The front panel of a loader's clean-air enclosure has a window, held on its inner face by foam tape. If the tape lets go, the pane must not fall inwards. Design a retainer for its upright edges; one design should serve left and right.

Measure from the panel's inner face and from the upright edge of the opening.

- **Panel:** 1.2 mm stainless. Its outside must stay free of fastenings beside the window.
- **Pane:** 3 mm acrylic on 1 mm tape, so its back is 4 mm in. It reaches 4.5 mm outwards past the opening's edge, and is 281 mm wide and 498 mm high. A separate clip carries its weight.
- **Room:** a corner post begins 14 mm outwards. The finished panel slides up past a deck whose edge is 7 mm in.

Wiping may push the pane inwards with 50 N, spread along one retainer. The room is a cleanroom at 18 to 28 °C, cleaned with alcohol. We use two per machine, 600 a year.

The same section is needed all along the pane's edge, so the retainer is a 6063 extrusion, sawn to 460 mm and anodised. It has no holes, and turning a length end for end makes the other side's part.

- **Foot:** 8 mm wide and 6 mm deep, bonded to the panel, because screws would show outside. It ends 13 mm from the opening's edge, 1 mm short of the post.
- **Step:** 4 mm deep, to match tape and pane. Its wall stands 0.5 mm off the pane's edge; over 10 °C the acrylic grows only about 281 × 0.00007 × 10 = 0.2 mm in width.
- **Lip:** 2 mm thick and 10 mm long, so it covers 9.5 mm of the pane. The whole section is then 6 mm deep and passes the deck with 1 mm to spare.
- **Bond:** with 50 N at the lip's tip, 14 mm from the foot's middle, the peak is 50 / (8 × 460) + 6 × 50 × 14 / (8² × 460) = 0.16 MPa, low for a structural adhesive.

The part in build123d (millimetres):

```python
"""Window retainer."""

import math
from build123d import *

TAPE_T = 1  # the foam tape on which the panes float
PANE_T = 3
X, Y, Z = Vector(1, 0, 0), Vector(0, 1, 0), Vector(0, 0, 1)


def about(middle, width):
    return middle - width / 2, middle + width / 2


def plane(axis, level):
    """The sketch plane across an axis. Its coordinates are the other two, in the order x, y, z."""
    return {"x": Plane.YZ.offset(level), "y": Plane.XZ.offset(-level), "z": Plane.XY.offset(level)}[axis]


def pull(axis, span, sketch, mode=Mode.ADD, taper=0):
    """Extrudes a flat sketch along an axis, over a span."""
    way = {"x": X, "y": Y, "z": Z}[axis] * math.copysign(1, span[1] - span[0])
    extrude(plane(axis, span[0]) * sketch, abs(span[1] - span[0]), dir=way, taper=taper, mode=mode)


def outline(*corners):
    """A polygon; a third number rounds that corner."""
    points = [corner[:2] for corner in corners]
    if sum(a[0] * b[1] - a[1] * b[0] for a, b in zip(points, points[1:] + points[:1])) < 0:
        points.reverse()
    with BuildSketch() as shape:
        Polygon(*points, align=None)
        for u, v, radius in (corner for corner in corners if len(corner) == 3 and corner[2]):
            fillet(shape.vertices().sort_by_distance((u, v, 0))[0], radius)
    return shape.sketch


back = -TAPE_T - PANE_T
with BuildPart() as retainer:
    pull("z", about(0, 460), outline((0, -13), (0, -5), (back, -5), (back, 5), (back - 2, 5), (back - 2, -13)))

result = retainer.part
```
